This is the bolted joint between a battery's control board and its main bars, 4,000 a year. It stands on a copper strip 14 mm wide and 3 mm thick that lies on the board and has a 9 mm hole for it; a bar 20 mm wide and 3 thick, with a 6.6 mm hole, has to land 10 mm above the strip's face and be clamped by an M6 bolt that reaches 11.5 mm below the bar. It carries 100 A continuously, must not lift the strip off the board, and the bar may be taken off for service.

Current and bolt go through the same small piece, so I turn it from ETP copper bar and tin it for both the solder and the bolted face. Brass would cut more easily, but conducts only about a quarter as well.

The body is 14 mm across, the full width of the strip, and 10 mm high to meet the bar. Round the M6 thread that leaves about 126 mm² of copper. The face under the bar has some 107 mm², so the joint runs below 1 A/mm².

A spigot, 8.9 mm across, centres the post in the strip's hole. It is 2.8 mm long in a strip of 3, so it stops short of the board and can't prop the strip up. The thread runs right through, 12.8 mm, which gives the bolt its 11.5 mm without bottoming. The top edge has a 0.3 mm chamfer, so no burr holds the bar off.

CAD program (build123d, mm):

```python
"""BMS post."""

from build123d import *

BAR_T = 3
POST_D = 14
POST_H = 10
POST_SPIGOT = 9
SPIGOT_D, SPIGOT_L, POST_EDGE = POST_SPIGOT - 0.1, BAR_T - 0.2, 0.3
UP = (Align.CENTER, Align.CENTER, Align.MIN)
DOWN = (Align.CENTER, Align.CENTER, Align.MAX)

with BuildPart() as post:
    Cylinder(POST_D / 2, POST_H, align=UP)
    chamfer(post.edges().sort_by(Axis.Z)[-1], POST_EDGE)
    Cylinder(SPIGOT_D / 2, SPIGOT_L, align=DOWN)
    Hole(3)  # M6

result = post.part
```
